- Keeps a 17 kg vehicle battery from leaping out of its box on rough ground.
- Centre of the battery's top is the origin. The top is 173 mm wide in x and 260 mm long in y.
- Two vertical M6 rods stand at x = ±92, y = 0, and pull down with nuts.
- Raised cap strips begin at y = -25 and y = +25 and stand 8 mm high. Terminals stand further out, at y = ±100.
- A live fuse under a cover sits on the plus terminal, at y = -100. It reaches in to y = -22, between x = 43 and x = 67, and starts 5 mm above the battery's top.
- Upward load: take three times the battery's weight, 500 N.
- Acid mist; comes off at every battery change.
- One is needed a year.

Between the cap strips there are 50 mm of flat top, so a straight bar fits there. It keeps well away from the terminals themselves, but its edge, at y = -12.7, passes the fuse's cover by only 9 mm, so the bar should not be made wider on that side.

With 500 N spread over 173 mm between rods 184 mm apart, the bar bends under 500 x (0.184/4 - 0.173/8) = 12.2 N m. An S235 bar of 25.4 x 4.76 mm sees about 130 MPa in its middle, a little over half of yield. A folded strap could be thinner, but a flat one needs no brake and fits either way up.

Length is 202 mm: 9 mm beyond each rod's centre. The two 6.6 mm holes let the bar drop over the rods easily. Corners are rounded to 4 mm.

It is laser cut, then tumbled, because it is handled at every change, and zinc plated.

The part in FreeCAD (millimetres):

```python
"""Hold down."""

import FreeCAD as App
import Part
from FreeCAD import Vector

Z = Vector(0, 0, 1)
SIDES = (-1, 1)


def oblong(w, h):
    """Corners of a centred rectangle; its edges 0 to 3 face -y, +x, +y and -x."""
    return [(-w / 2, -h / 2), (w / 2, -h / 2), (w / 2, h / 2), (-w / 2, h / 2)]


INCH = 25.4
PLATE_5 = 4.76
CLEAR = {3: 3.4, 4: 4.5, 5: 5.5, 6: 6.6, 8: 9, 10: 11, 12: 13.5}
TIE_ROD_X = 92
t = PLATE_5
outline = oblong(2 * TIE_ROD_X + 18, INCH)
holes = [(s * TIE_ROD_X, 0, CLEAR[6]) for s in SIDES]
r = 4

points = [Vector(x, y, 0) for x, y in outline]
blank = Part.Face(Part.makePolygon(points + points[:1]))
part = blank.extrude(Z * t)

corners = [
    e for e in part.Edges
    if abs(e.BoundBox.ZLength - t) < 0.01 and e.BoundBox.XLength < 0.01 and e.BoundBox.YLength < 0.01
]
part = part.makeFillet(r, corners)

for x, y, d in holes:
    part = part.cut(Part.makeCylinder(d / 2, t + 2, Vector(x, y, -1)))

result = part
Part.show(result)
```
